Both arms of a toy robot use this piece to carry what is in the hand, at most a 5 g bow, from an M4 elbow screw to an M4 hand screw whose axis is turned by 55°. With the seat at the elbow as datum, the hand's mating face crosses its screw axis 26 mm along the arm and 11.7 mm off the seat, on the side to which the arm curves. That inner side must leave room for an 8 mm wide spacer at the elbow and a 6 mm screw head at the hand; flat strips with 4.2 mm holes at 10 mm pitch are already made for the kit, and 60,000 forearms are needed a year.

The aim is to reach both screws with a strip that already exists. Along a curve of 20 mm inside radius the two holes are 30 mm apart, exactly three pitches, so the four-hole strip fits. A tight 5 mm bend between the same two faces would need 31.2 mm and miss the grid.

The curve starts 7 mm from the elbow screw, clear of the spacer's 4 mm radius. It ends 3.4 mm before the hand screw, so a head of 3 mm radius still sits on flat metal.

The load is slight: 0.05 N at up to 60 mm, since the bow's middle lies 30 mm beyond the hand, is 3 N mm, while a 0.75 mm strip of steel DC01 takes a set at 105 N mm at a hole. Knocks are the harder case, and this steel can be bent back by hand. The blank is curved on a multi-slide, tumbled and nickel plated.

CAD program (CadQuery, mm):

```python
"""Forearm."""

from math import radians
import cadquery as cq

PITCH = 10
HOLE = 4.2
T = 0.75  # every sheet piece, gauge
STRIP_W = 9.5
FOREARM_HOLES = 4
FOREARM_BEND = (7, 55, 20)


def k_factor(radius):
    return 0.38 if radius <= T else 0.43 if radius <= 3 * T else 0.5


def allowance(angle, radius):
    """The length of flat strip that goes into a bend."""
    return radians(angle) * (radius + k_factor(radius) * T)


def along(s, bend):
    """The place on a bent strip's underside, s along its blank."""
    start, angle, radius = bend
    if s <= start:
        return cq.Location((s, 0, 0))
    used = min(s - start, allowance(angle, radius))
    turn = angle * used / allowance(angle, radius)
    return (
        cq.Location((start, 0, radius + T))
        * cq.Location((0, 0, 0), (0, 1, 0), -turn)
        * cq.Location((s - start - used, 0, -radius - T))
    )


def side_view(first, last, bend):
    """The section of a bent sheet between two places along its blank."""
    start, angle, radius = bend
    end = start + allowance(angle, radius)
    middle = (start + end) / 2

    def point(s, height):
        x, _, z = (along(s, bend) * cq.Location((0, 0, height))).toTuple()[0]
        return x, z

    return (
        cq.Workplane("XZ")
        .moveTo(*point(first, 0))
        .lineTo(*point(start, 0))
        .threePointArc(point(middle, 0), point(end, 0))
        .lineTo(*point(last, 0))
        .lineTo(*point(last, T))
        .lineTo(*point(end, T))
        .threePointArc(point(middle, T), point(start, T))
        .lineTo(*point(first, T))
        .close()
    )


def bent_strip(holes, bend, width=STRIP_W):
    """A strip along x with round ends about its first and last hole, bent toward +z."""
    strip = side_view(holes[0], holes[-1], bend).extrude(width / 2, both=True)
    for s, way in ((holes[0], -1), (holes[-1], 1)):
        strip = strip.union(
            cq.Workplane(cq.Plane(along(s, bend)))
            .moveTo(0, -width / 2)
            .threePointArc((way * width / 2, 0), (0, width / 2))
            .close()
            .extrude(T)
        )
    for s in holes:
        strip = strip.cut(
            cq.Workplane(cq.Plane(along(s, bend))).circle(HOLE / 2).extrude(2 * T, both=True)
        )
    return strip


def row(count, pitch=PITCH, first=0):
    return [first + k * pitch for k in range(count)]


FOREARM_FORM = row(FOREARM_HOLES), FOREARM_BEND

result = bent_strip(*FOREARM_FORM)
```
